- Central housing of a small hose-proof servo, between two screwed-on covers; 50,000 a year.
- Datum: X from mid-length, Y from the centreline, Z up from the servo's underside (mm).
- Covers: 40 × 20 outline, at Z 2.8 and 16.3; M2 screws on 35.6 × 15; 0.6 O-ring at each seam, the lower one in the bottom cover's groove and sealing on this part's underside.
- Motor 15 × 13, nose 5: X 10.2, front face Z 15.3, pinion top Z 17.7.
- Bearing 10 × 3: X −10, top Z 16.3, 190 N sideways.
- Brass bushes 3 × 1.8 for gear pins: X 0.8, top Z 16.5, 160 N; X 10, top Z 21.4, 35 N.
- Wheel 16.7 across at X 0.8, Z 16.5–17.5, meshes with the motor pinion.
- Wheel at X 10 turns round the second bush; bore 8.6, Z 17.8–21.4.
- Potentiometer 10 square: X −10, face Z 12.3, screws Y ±6.9.
- Board top Z 6.3.
- Lead grommet 5.6 × 3.5 at X −20, on the lower seam.

One piece has to hold every axis, so the bearing, bushes and motor all locate in one deck. I mould it in PA6-GF30 with 1.2 mm walls and 0.5° of draft.

The second bush stands over the motor pinion. An 8 mm tower carries it, with a roof 0.3 mm above the pinion and a window where the first wheel runs in. The tower's wall leans 3° because the mould halves shut on each other there, and it still clears the 8.6 mm wheel bore. Above it a 5.2 mm boss holds the bush.

Both bushes are moulded in. The first one's 160 N over 3 × 1.6 mm presses the plastic with 33 MPa. The bearing seat is 0.03 mm under size for a press fit.

The motor's nose centres it in a 5.05 mm hole in the deck, with 0.025 mm of play a side. A curved wall and three ribs surround the can, 0.05 mm clear of it at the deck; glue holds it. Lips 2.2 mm high locate the upper cover and part where the first wheel passes. The seal groove outside them is 0.45 mm deep, which squeezes the ring by a quarter. The screw holes lie outside the seal.

The model, in FreeCAD:

```python
"""Middle case."""

import math
import FreeCAD as App
import Part
from FreeCAD import Vector

LENGTH = 40
WIDTH = 20
CORNER_R = 1.5
DRAFT = 0.5
SHUT_OFF = 3  # the lean where the mould's halves shut on each other
WALL = 1.2
BASE_Z = 2.8  # seam of bottom cover and middle case
SEAM_Z = 16.3  # seam of middle case and gear cover, and top of the gear deck
SEAM_BREAK = 0.12
LEAD_IN = 0.3
OUTPUT_X = -10
SCREW_X, SCREW_Y = 35.6, 15
SCREW_HOLE = 2.1
ROOM = WIDTH / 2 - WALL
ROOM_R, INSIDE_R = 1.5, 0.4
LIP_PLAY = 0.05
LIP_T = 0.8
LIP_OUT = ROOM - LIP_PLAY
LIP_IN = LIP_OUT - LIP_T
DECK_LIP_H = 2.2  # guides the gear cover before the pins enter its bushes
GROOVE_W, GROOVE_DEPTH = 0.75, 0.45
MOTOR_PINION_FACE = 1.35
FIRST_WHEEL_TIP, FIRST_WHEEL_FACE = 16.7, 1
FIRST_PINION_FACE = 1.9
SECOND_PINION_FACE = 2.3
THIRD_WHEEL_FACE = 2
THIRD_PINION_FACE = 3.9
MOTOR_CENTRES, PIN_CENTRES, OUTPUT_CENTRES = 9.4, 9.2, 10.8
CENTRE_X = OUTPUT_X + OUTPUT_CENTRES
SECOND_X = CENTRE_X + PIN_CENTRES
MOTOR_X = CENTRE_X + MOTOR_CENTRES
SECOND_STUB_L = 1.6
PIN_D = 2
CENTRE_PIN_L, SECOND_PIN_L = 13.8, 7.8
BUSH_D, BUSH_L = 3, 1.8
BUSH_BORE = PIN_D  # H7, a push fit for the roller, which must come out to free the first gear
BUSH_GROOVE_D, BUSH_GROOVE_W = 2.7, 0.6  # keys the bush in the plastic
BUSH_PROUD = 0.2
PIN_BOSS_D = 5.2
END_PLAY = 0.2
GEAR_GAP = 0.3
FIRST_Z = SEAM_Z + BUSH_PROUD
THIRD_Z = FIRST_Z + FIRST_WHEEL_FACE + FIRST_PINION_FACE
THIRD_WHEEL_Z = THIRD_Z + THIRD_PINION_FACE
TRAIN_TOP_Z = THIRD_WHEEL_Z + THIRD_WHEEL_FACE
HAT_TOP_Z = TRAIN_TOP_Z - SECOND_PINION_FACE
HAT_SEAT_Z = HAT_TOP_Z - SECOND_STUB_L
UPPER_BUSH_Z = TRAIN_TOP_Z + END_PLAY
CENTRE_PIN_Z = UPPER_BUSH_Z + BUSH_L - END_PLAY - CENTRE_PIN_L
SECOND_PIN_Z = UPPER_BUSH_Z + BUSH_L - END_PLAY - SECOND_PIN_L
LOWER_BEARING_D, LOWER_BEARING_WIDTH, LOWER_BEARING_OUTER_BORE = 10, 3, 8.2  # MR104
LOWER_BEARING_Z = SEAM_Z - LOWER_BEARING_WIDTH
SEAT_PRESS, SEAT_LEAD_IN = 0.03, 0.2
SEAT_RELIEF = 0.2  # the shoulder touches the outer ring only
MOTOR_D, MOTOR_L = 15, 13
NOSE_D = 5
MOTOR_PLAY, NOSE_PLAY = 0.05, 0.025
DECK_T = 1
MOTOR_Z = SEAM_Z - DECK_T
MOTOR_PINION_Z = SEAM_Z + MOTOR_PLAY
TOWER_D = 8  # carries the second pin over the motor pinion
TOWER_ROOM_Z = MOTOR_PINION_Z + MOTOR_PINION_FACE + GEAR_GAP
RIB_T = 0.9
POT_H = 4
POT_PILOT_D = 6
POT_PLAY = 0.05
POT_LUG_Y, POT_LUG_W, POT_LUG_T = 6.9, 3.4, 1
POT_SCREW_L = 5
POT_SCREW_PILOT = 1.35
POT_Z = LOWER_BEARING_Z - DECK_T
POT_BACK_Z = POT_Z - POT_H
FOAM_GAP = 2
LEDGE_Y = 7.3
KEY_X, KEY_Y = 0, 8.65  # a rib on each wall locates the board by a notch
KEY_D = 1.1
KEY_L = 2.3
LEDGES_X = (-13.2, KEY_X)
BOARD_TOP_Z = POT_BACK_Z - FOAM_GAP
LEDGE_Z = BOARD_TOP_Z + END_PLAY
NOTCH_W, NOTCH_H = 5.6, 3.5
FLANGE_LAP, FLANGE_L = 1, 1.7  # it laps the notch all round
FLANGE_W = NOTCH_W + 2 * FLANGE_LAP


def lean(height, angle=DRAFT):
    """How far a drafted wall moves over a height."""
    return height * math.tan(math.radians(angle))


def rounded(corners, r):
    """The outline at a distance r around a polygon, whose corners run counter-clockwise."""
    following = corners[1:] + corners[:1]
    normals = [(b - a).cross(Vector(0, 0, 1)).normalize() for a, b in zip(corners, following)]
    edges = []
    for i, corner in enumerate(corners):
        before, after = normals[i - 1], normals[i]
        middle = (before + after).normalize()
        edges.append(Part.Arc(corner + before * r, corner + middle * r, corner + after * r).toShape())
        edges.append(Part.makeLine(corner + after * r, following[i] + after * r))
    return Part.Wire(edges)


def footprint(z, inset=0):
    x, y = LENGTH / 2 - CORNER_R, WIDTH / 2 - CORNER_R
    return rounded([Vector(x, -y, z), Vector(x, y, z), Vector(-x, y, z), Vector(-x, -y, z)], CORNER_R - inset)


def octagon(z, half):
    """The inside outline, which passes within the corner screws."""
    core = ROOM - ROOM_R
    side = core * (math.sqrt(2) - 1)
    middle = (LENGTH - WIDTH) / 2
    x1, x2 = middle + side, middle + core
    points = [(x2, -side), (x2, side), (x1, core), (-x1, core), (-x2, side), (-x2, -side), (-x1, -core), (x1, -core)]
    return rounded([Vector(x, y, z) for x, y in points], half - core)


def prism(outline, height):
    return Part.Face(outline).extrude(Vector(0, 0, height))


def discs(z, d, height, *centres, taper=0):
    """Round solids from z, up or down, narrowing by the taper."""
    way = Vector(0, 0, math.copysign(1, height))
    height = abs(height)
    solids = []
    for x, y in centres:
        if taper:
            solids.append(Part.makeCone(d / 2, d / 2 - lean(height, taper), height, Vector(x, y, z), way))
        else:
            solids.append(Part.makeCylinder(d / 2, height, Vector(x, y, z), way))
    return solids


def bar(x, y, z, length, width, height):
    """A drafted block from z, up or down, centred on x and y."""
    outlines = []
    for level, inset in ((z, 0), (z + height, lean(abs(height)))):
        i, j = length / 2 - inset, width / 2 - inset
        corners = [(x - i, y - j), (x + i, y - j), (x + i, y + j), (x - i, y + j), (x - i, y - j)]
        outlines.append(Part.makePolygon([Vector(u, v, level) for u, v in corners]))
    return Part.makeLoft(outlines, True, True)


def turned(*points):
    """A half section in radius and height, revolved about Z."""
    outline = Part.makePolygon([Vector(r, 0, z) for r, z in points + points[:1]])
    return Part.Face(outline).revolve(Vector(0, 0, 0), Vector(0, 0, 1), 360)


def seat(d, depth, lead):
    """A round pocket from z = 0 down, with a lead-in at its mouth."""
    return turned((0, 0), (d / 2 + lead, 0), (d / 2, -2 * lead), (d / 2, -depth), (0, -depth))


def bush_profile():
    """The bush's outline as (diameter, height)."""
    low, high = (BUSH_L - BUSH_GROOVE_W) / 2, (BUSH_L + BUSH_GROOVE_W) / 2
    return [(BUSH_D, 0), (BUSH_D, low), (BUSH_GROOVE_D, low), (BUSH_GROOVE_D, high), (BUSH_D, high), (BUSH_D, BUSH_L)]


def bush_body():
    return turned((0, 0), *((d / 2, z) for d, z in bush_profile()), (0, BUSH_L))


SCREWS = [(i * SCREW_X / 2, j * SCREW_Y / 2) for i in (-1, 1) for j in (-1, 1)]
POT_SCREWS = [(OUTPUT_X, side * POT_LUG_Y) for side in (-1, 1)]
PINS = [(CENTRE_X, 0), (SECOND_X, 0)]
KEYS = [(KEY_X, side * KEY_Y) for side in (-1, 1)]
DECK_BUSHES = [Vector(CENTRE_X, 0, FIRST_Z - BUSH_L), Vector(SECOND_X, 0, HAT_SEAT_Z - BUSH_L)]
OUTPUT = (OUTPUT_X, 0)


def tower_window(z, height):
    """Where the first wheel runs in under the tower to the motor pinion."""
    tower = Part.makeCylinder(TOWER_D / 2 + LEAD_IN, height, Vector(SECOND_X, 0, z))
    wheel = Part.makeCylinder(FIRST_WHEEL_TIP / 2 + LEAD_IN, height, Vector(CENTRE_X, 0, z))
    nose = Part.makeCylinder(NOSE_D / 2 + NOSE_PLAY, height, Vector(MOTOR_X, 0, z))
    return tower.common(wheel).fuse(nose)


def notch(x, z, depth):
    """The strain relief's notch in the end wall, cut to a depth on each side of x."""
    low = NOTCH_W / 2
    high = low - lean(NOTCH_H, SHUT_OFF)
    points = [(-low, z), (low, z), (high, z + NOTCH_H), (-high, z + NOTCH_H), (-low, z)]
    outline = Part.makePolygon([Vector(x - depth, u, v) for u, v in points])
    return Part.Face(outline).extrude(Vector(2 * depth, 0, 0))


motor_r = MOTOR_D / 2 + MOTOR_PLAY
reach = ROOM + WALL / 4  # ribs end inside the wall

case = Part.makeLoft([footprint(BASE_Z), footprint(SEAM_Z, lean(SEAM_Z - BASE_Z))], True, True)
ends = [e for e in case.Edges if abs(e.Vertexes[0].Z - e.Vertexes[-1].Z) < 1e-4]
case = case.makeChamfer(SEAM_BREAK, ends)
room = Part.makeLoft([octagon(BASE_Z, ROOM), octagon(MOTOR_Z, ROOM - lean(MOTOR_Z - BASE_Z))], True, True)
case = case.cut(room)
case = case.makeFillet(INSIDE_R, [e for e in case.Edges if abs(e.CenterOfMass.z - MOTOR_Z) < LEAD_IN])

# curved wall and three ribs round the motor
drop = LEDGE_Z - MOTOR_Z
ribs = discs(MOTOR_Z, 2 * (motor_r + RIB_T), drop, (MOTOR_X, 0), taper=DRAFT)[0]
ribs = ribs.common(Part.makeBox(MOTOR_D, 2 * MOTOR_D, -drop, Vector(MOTOR_X - MOTOR_D, -MOTOR_D, LEDGE_Z)))
ribs = ribs.fuse([
    bar(MOTOR_X, 0, MOTOR_Z, RIB_T + LEAD_IN, 2 * reach, drop),
    bar(MOTOR_X + reach / 2, 0, MOTOR_Z, reach, RIB_T + LEAD_IN, drop),
])
ribs = ribs.cut(Part.makeCone(motor_r + lean(MOTOR_L), motor_r, MOTOR_L, Vector(MOTOR_X, 0, MOTOR_Z - MOTOR_L)))
case = case.fuse(ribs).removeSplitter()

# ledges that keep the board level
ledges = [
    bar(x, side * (LEDGE_Y + reach) / 2, MOTOR_Z, KEY_D + LEAD_IN, reach - LEDGE_Y, drop)
    for x in LEDGES_X for side in (-1, 1)
]
case = case.fuse(ledges).removeSplitter()
case = case.fuse(discs(LEDGE_Z, KEY_D, -KEY_L, *KEYS, taper=4 * DRAFT)).removeSplitter()
case = case.fuse(discs(MOTOR_Z, LOWER_BEARING_D + 2 * WALL, POT_Z - MOTOR_Z, OUTPUT, taper=DRAFT))  # bearing housing
case = case.removeSplitter()

# bosses for the potentiometer
drop = POT_BACK_Z + POT_LUG_T - MOTOR_Z
bosses = discs(MOTOR_Z, POT_LUG_W, drop, *POT_SCREWS, taper=DRAFT)
for side in (-1, 1):
    y = side * (POT_LUG_Y + reach) / 2
    bosses.append(bar(OUTPUT_X, y, MOTOR_Z, POT_LUG_W - 2 * LEAD_IN, reach - POT_LUG_Y, drop))
case = case.fuse(bosses).removeSplitter()

# boss under the centre bush
drop = CENTRE_PIN_Z - DECK_T - MOTOR_Z
boss = discs(MOTOR_Z, PIN_BOSS_D, drop, PINS[0], taper=DRAFT)[0]
boss = boss.cut(discs(MOTOR_Z, 2 * (motor_r + LEAD_IN), drop, (MOTOR_X, 0), taper=-DRAFT)[0])
case = case.fuse(boss).removeSplitter()

# two locating lips, parted where the first wheel runs
lip_top = SEAM_Z + DECK_LIP_H
lips = Part.makeLoft([octagon(SEAM_Z, LIP_OUT), octagon(lip_top, LIP_OUT - lean(DECK_LIP_H))], True, True)
lips = lips.makeChamfer(LEAD_IN, [e for e in lips.Edges if abs(e.CenterOfMass.z - lip_top) < 0.01])
lips = lips.cut(prism(octagon(SEAM_Z, LIP_IN), DECK_LIP_H))
gap = FIRST_WHEEL_TIP - TOWER_D / 2
gap_corner = Vector(CENTRE_X - TOWER_D / 4 - gap / 2, -WIDTH / 2, SEAM_Z - 2 * DECK_LIP_H)
lips = lips.cut(Part.makeBox(gap, WIDTH, 4 * DECK_LIP_H, gap_corner))
case = case.fuse(lips).removeSplitter()

# seal groove
groove = prism(octagon(SEAM_Z, LIP_OUT + GROOVE_W), -GROOVE_DEPTH).cut(prism(octagon(SEAM_Z, LIP_OUT), -GROOVE_DEPTH))
case = case.cut(groove)
case = case.fuse(discs(SEAM_Z, TOWER_D, TOWER_ROOM_Z + WALL - SEAM_Z, PINS[1], taper=SHUT_OFF)).removeSplitter()
pin_boss = discs(TOWER_ROOM_Z, PIN_BOSS_D, HAT_SEAT_Z - BUSH_PROUD - TOWER_ROOM_Z, PINS[1], taper=DRAFT)
case = case.fuse(pin_boss).removeSplitter()
case = case.cut(tower_window(MOTOR_Z, TOWER_ROOM_Z - MOTOR_Z))

for place in DECK_BUSHES:
    case = case.cut(bush_body().translated(place))
for z, centre in zip((CENTRE_PIN_Z, SECOND_PIN_Z), PINS):  # the pins' ends
    case = case.cut(discs(z, BUSH_BORE, BUSH_L, centre))
# lower bearing's seat
bearing_seat = seat(LOWER_BEARING_D - SEAT_PRESS, LOWER_BEARING_WIDTH, SEAT_LEAD_IN)
case = case.cut(bearing_seat.translated(Vector(OUTPUT_X, 0, SEAM_Z)))
case = case.cut(discs(LOWER_BEARING_Z, LOWER_BEARING_OUTER_BORE, -SEAT_RELIEF, OUTPUT))
case = case.cut(discs(POT_Z, POT_PILOT_D + 2 * POT_PLAY, DECK_T, OUTPUT))
case = case.cut(discs(POT_BACK_Z + POT_LUG_T, POT_SCREW_PILOT, POT_SCREW_L, *POT_SCREWS, taper=DRAFT))
half = (SEAM_Z - BASE_Z) / 2
for z, way in ((BASE_Z, 1), (SEAM_Z, -1)):  # screw holes, cored from both ends
    case = case.cut(discs(z, SCREW_HOLE + 2 * lean(half), way * half, *SCREWS, taper=DRAFT))
case = case.cut(notch(-LENGTH / 2, BASE_Z, WALL + LEAD_IN))  # for the strain relief
# flat seat for its flange
flange_x = WALL - LENGTH / 2 + FLANGE_L / 2
case = case.cut(bar(flange_x, 0, BASE_Z, FLANGE_L, FLANGE_W + LEAD_IN, NOTCH_H + FLANGE_LAP + LEAD_IN))

result = case.removeSplitter()
Part.show(result)
```
